Two arms let a robot's front brush rise and fall with the glass. Design one; the same arm must serve left and right. All sizes are from its pivot, forward and up.

- Pivot: a fixed bush, 9.94 mm across, with 7.0 mm between its collar and a washer.
- Stops: two fixed 8 mm bushes, 17.5 mm straight above and below the pivot. They must allow 4° down and 10° up from the level position.
- Beam: its face stands 141 mm forward, from -30.75 to +36.75. A corner bracket joins it to the arm with M5 screws at (93, 3) and (93, 25.5).
- Brush axis: (231, -5).

The brush module weighs 6.9 kg. If it meets an obstacle the robot pushes with about 200 N, half through each arm. Water and grit are everywhere. 600 a year.

A flat plate serves both hands, so the arm is laser cut from 6.35 mm 6061-T6. In the 7.0 mm between collar and washer that leaves 0.65 mm of side play, enough for grit not to jam it.

The pivot hole is reamed to 10 mm, 0.06 over its bush. Two curved slots, 8.4 mm wide, are milled round the pivot at 17.5 mm radius; their ends give the 4° and 10°. Metal 8.3 mm wide stays between pivot and slots.

From 16 mm behind the pivot the plate runs forward to the beam, and there it is 66.75 mm high, nearly the beam's full height. Two 5.5 mm holes take the bracket's screws; one more stands free nearer the pivot.

A 100 N push straight back is small: across the pivot and slots about 31 mm of height remain, so 100 / (31 × 6.35) = 0.5 MPa. The lever counts for more. A brush that rides up an obstacle can turn the push upward, 231 mm from the pivot: 100 × 231 = 23,100 N mm, held by the slots' ends. The section across pivot and slots has a modulus of about 2300 mm³, so it bends at 10 MPa. If only one stop touches, it takes 23,100 / 17.5 = 1320 N, which is 1320 / (8 × 6.35) = 26 MPa on the slot's end. 6061-T6 yields at about 240 MPa, so the plate holds. Black anodising protects the plate.

CAD program (CadQuery, mm):

```python
"""Front arm, drawn about its pivot: forward is -x, up is +y.

FRONT_PIVOT, ARM_HOLE and the outline are given as (backward from the robot's middle, up from the glass).
"""

import math
import cadquery as cq

PLATE = 6.35
CLEAR = {3: 3.4, 4: 4.5, 5: 5.5, 6: 6.6, 8: 9}
CELL = 22.5
BEAM_Y0 = 335
BEAM_Z = 73
BEAM_ZS = (BEAM_Z - CELL, BEAM_Z, BEAM_Z + CELL)
BEAM_TOP = BEAM_Z + 1.5 * CELL
CORNER_SCREW = 48
FRONT_PIVOT = (-194, 70)
FRONT_STOPS = [(0, 17.5), (0, -17.5)]
ARM_HOLE = (-223, 79)
SLOT_SWING = (-4, 10)  # what the arms' slots allow, from where the tips touch the glass
PIVOT_D = 10
STOP_D = 8
STOP_SLOT = 8.4


def polar(r, angle):
    return r * math.cos(math.radians(angle)), r * math.sin(math.radians(angle))


def stop_slot(a, b, way, side):
    """Start, middle and end of one side of the slot for a stop bush at (a, b) from the pivot."""
    r = math.hypot(a, b)
    play = math.degrees((STOP_SLOT - STOP_D - 0.04) / 2 / r)
    return [polar(r + side, math.degrees(math.atan2(b, a)) - way * lift) for lift in (SLOT_SWING[0] + play, sum(SLOT_SWING) / 2, SLOT_SWING[1] - play)]


outline = [(-BEAM_Y0, 40), (-178, 40), (-178, 98), (-206, 98), (-222, BEAM_TOP), (-BEAM_Y0, BEAM_TOP)]
pivot = FRONT_PIVOT
stops = FRONT_STOPS
way = -1
spare = [ARM_HOLE]

y0, z0 = pivot
screws = [(way * (BEAM_Y0 - CORNER_SCREW) - y0, z - z0) for z in BEAM_ZS[1:]] + [(y - y0, z - z0) for y, z in spare]

plate = (
    cq.Workplane("XY")
    .polyline([(y - y0, z - z0) for y, z in outline])
    .close()
    .extrude(PLATE)
    .edges("|Z")
    .edges("not <X")
    .fillet(5)
    .pushPoints([(0, 0)])
    .circle(PIVOT_D / 2)
    .cutBlind(PLATE)
    .pushPoints(screws)
    .circle(CLEAR[5] / 2)
    .cutBlind(PLATE)
)

for a, b in stops:
    outer = stop_slot(a, b, way, STOP_SLOT / 2)
    inner = stop_slot(a, b, way, -STOP_SLOT / 2)
    slot = (
        cq.Workplane("XY")
        .moveTo(*outer[0])
        .threePointArc(outer[1], outer[2])
        .tangentArcPoint(inner[2], relative=False)
        .threePointArc(inner[1], inner[0])
        .tangentArcPoint(outer[0], relative=False)
        .close()
        .extrude(PLATE)
    )
    plate = plate.cut(slot)

result = plate
```
